Two battery packs, each 200 × 87 × 64 mm and 3.05 kg, are strapped side by side to a carrier that slides forward into a bay on top of a drone's tank, so that the user changes both at once. With x rearward from the drone's upright centre axis, the flat-floored bay has its front wall at x = -140 and is 198 mm wide between its side walls, with a 5 mm radius at the foot of all three; a fixed shoulder screw stands at x = -127 (5.5 mm shoulder, 2.5 mm under the head) and an M4 insert at x = 152, both on the centre line. The packs are centred at x = -18, and grooves in the floor leave room for 25 mm straps at x = -66 and 52. A 3 g landing presses them down with 180 N, spray gets in, and 2,000 carriers are needed a year.

The bay floor supports the packs, so the carrier only has to locate them and hold the straps. A 2 mm phenolic sheet is enough; it does not conduct beside battery leads, and it is routed without a die.

The front edge has an open slot 5.8 mm wide with a flared mouth. It finds the shoulder screw as the plate slides in, and the 2 mm sheet passes under the head with 0.5 mm to spare. A 4.5 mm hole at the rear takes a thumb screw in the M4 insert, so one screw frees everything.

The plate is 186 mm wide, 6 mm clear of the bay's wall on each side, and narrows to a tongue at the rear screw. At the sides and the front its edge lies 1 mm short of the radius at the walls' foot, so it rests flat, but it can't grow by more than that. Strap slots of 29 × 3 mm lie at y = ±88.5, close against the packs' outer sides, with another pair on the centre line. Twenty slanting slots lighten the sheet and let water through.

CAD program (build123d, mm):

```python
"""Battery plate."""

from build123d import *

BAY_FRONT = -140
STRAP_X = (-66, 52)
STRAP_W = 25
TRAY_SCREWS, TRAY_HALF, TRAY_T = (-127, 152), 93, 2
KEEPER_D = 5.5
PACK = (200, 87, 64)


def both_sides(points):
    return [*points, *((x, -y) for x, y in reversed(points))]


def outline(points, radius=0, plane=Plane.XY):
    clockwise = sum(a[0] * b[1] - a[1] * b[0] for a, b in zip(points, [*points[1:], points[0]])) < 0
    with BuildSketch(plane) as shape:
        Polygon(*(points[::-1] if clockwise else points), align=None)
        if radius:
            fillet(shape.vertices(), radius)
    return shape.sketch


STRAP_Y = PACK[1] + 1.5

with BuildPart() as plate:
    with BuildSketch():
        add(outline(both_sides([(TRAY_SCREWS[1] + 16, 24), (120, 34), (104, 50), (104, TRAY_HALF), (BAY_FRONT + 6, TRAY_HALF)]), 6))
        for side in (-1, 1):
            with Locations(*((x, side * 42) for x in range(-92, 80, 18))):
                SlotOverall(62, 6, rotation=side * 55, mode=Mode.SUBTRACT)
            with Locations(*((x, side * STRAP_Y) for x in STRAP_X)):
                SlotOverall(STRAP_W + 4, 3, mode=Mode.SUBTRACT)
        with Locations(*((x, 0) for x in STRAP_X)):
            SlotOverall(STRAP_W + 4, 3, mode=Mode.SUBTRACT)
        with Locations((TRAY_SCREWS[1], 0)):
            Circle(4.5 / 2, mode=Mode.SUBTRACT)
        half = KEEPER_D / 2 + 0.15
        with Locations((TRAY_SCREWS[0], 0)):  # a slot, open and flared toward the front
            Circle(half, mode=Mode.SUBTRACT)
            add(outline(both_sides([(0, half), (-4, half), (-8, half + 3)])), mode=Mode.SUBTRACT)
    extrude(amount=TRAY_T)

result = plate.part
```
